The front flap of a jewellery box folds down through 90 degrees onto the table, and this piece must hide the front edge of the box's base and serve as the lower, outer ply of the flap's hinge. Taking y back from the front of the box's sides and z up from the table, the base's front edge is at y 0.5, from z 2.5 to 7, and 306 mm is free between the sides; the open flap's board starts at y -1.5 with its upper face at z 6.5, left bare over a width of 299 mm. A fabric ply lies on top from z 7, felt covers the underside below z 2, the flap weighs about 2.5 N and turns about a line at y -0.25, z 7.25, and the box is opened daily; 10,000 a year.

One strip can do both jobs if it bends easily and looks finished, so it is 0.5 mm bonded leather, cut on a steel-rule die and folded as it is glued.

It starts under the base at y 25, which gives 24.5 mm of glued length hidden by the felt. It comes forward, turns up the front edge and turns forward again onto the flap's board, as far as y -13. Its top there is at z 7, level with the base's nose, so the fabric ply lies flat across both.

The strip is 306 mm wide to fill the space between the sides. The last 12 mm, on the flap, narrows to 298.8 mm to drop into the bare area with 0.2 mm to spare. Both folds have an inside radius of 0.5 mm, one thickness of the leather. The flap's 2.5 N is spread over about 300 mm, so the glue is lightly loaded.

CAD program (FreeCAD, mm):

```python
"""Nose cover. It comes round the base's nose from below, runs on under the flap's liner, and is the leather ply of the flap's hinge."""

import math

import FreeCAD as App
import Part
from FreeCAD import Vector

SKIN = 0.5
FELT = 2
WALL = 6
TURN = 10
LAP = 25
PLAY = 0.2
WIDTH = 320
OUTER = WIDTH / 2 - SKIN
INNER = OUTER - WALL
CLEAR = INNER - SKIN
FOOT = FELT + SKIN
FLAP_GAP = 1
PLY_LAP = 12  # the hinge's leather ply on the bare board
FLAP_T = WALL + 2 * SKIN
PLY_W = 2 * (OUTER - TURN)
BEND_IN = SKIN  # radius inside a fold
BEND_OUT = BEND_IN + SKIN  # radius outside a fold


def point(y, z):
    return Vector(-CLEAR, y, z)


def line(start, end):
    return Part.LineSegment(start, end).toShape()


def bend(centre, radius, start):
    """Quarter arc in the YZ plane, counterclockwise from the start angle."""
    points = []
    for angle in (start, start + 45, start + 90):
        a = math.radians(angle)
        points.append(centre + Vector(0, radius * math.cos(a), radius * math.sin(a)))
    return Part.Arc(*points).toShape()


# A strip along x, folded down the nose and back under the base
top = point(-BEND_IN, FLAP_T - BEND_OUT)
bottom = point(BEND_OUT, FOOT + BEND_IN)
profile = Part.Wire([
    line(point(-FLAP_GAP, FLAP_T), point(-BEND_IN, FLAP_T)),
    bend(top, BEND_OUT, 0),
    line(point(SKIN, FLAP_T - BEND_OUT), point(SKIN, FOOT + BEND_IN)),
    bend(bottom, BEND_IN, 180),
    line(point(BEND_OUT, FOOT), point(LAP, FOOT)),
    line(point(LAP, FOOT), point(LAP, FOOT - SKIN)),
    line(point(LAP, FOOT - SKIN), point(BEND_OUT, FOOT - SKIN)),
    bend(bottom, BEND_OUT, 180),
    line(point(0, FOOT + BEND_IN), point(0, FLAP_T - BEND_OUT)),
    bend(top, BEND_IN, 0),
    line(point(-BEND_IN, FLAP_T - SKIN), point(-FLAP_GAP, FLAP_T - SKIN)),
    line(point(-FLAP_GAP, FLAP_T - SKIN), point(-FLAP_GAP, FLAP_T)),
])
cover = Part.Face(profile).extrude(Vector(2 * CLEAR, 0, 0))

# The hinge's ply, narrower than the strip
head = Part.makeBox(
    PLY_W - PLAY,
    PLY_LAP,
    SKIN,
    Vector(-(PLY_W - PLAY) / 2, -FLAP_GAP - PLY_LAP, FLAP_T - SKIN),
)

result = cover.fuse(head).removeSplitter()
Part.show(result)
```
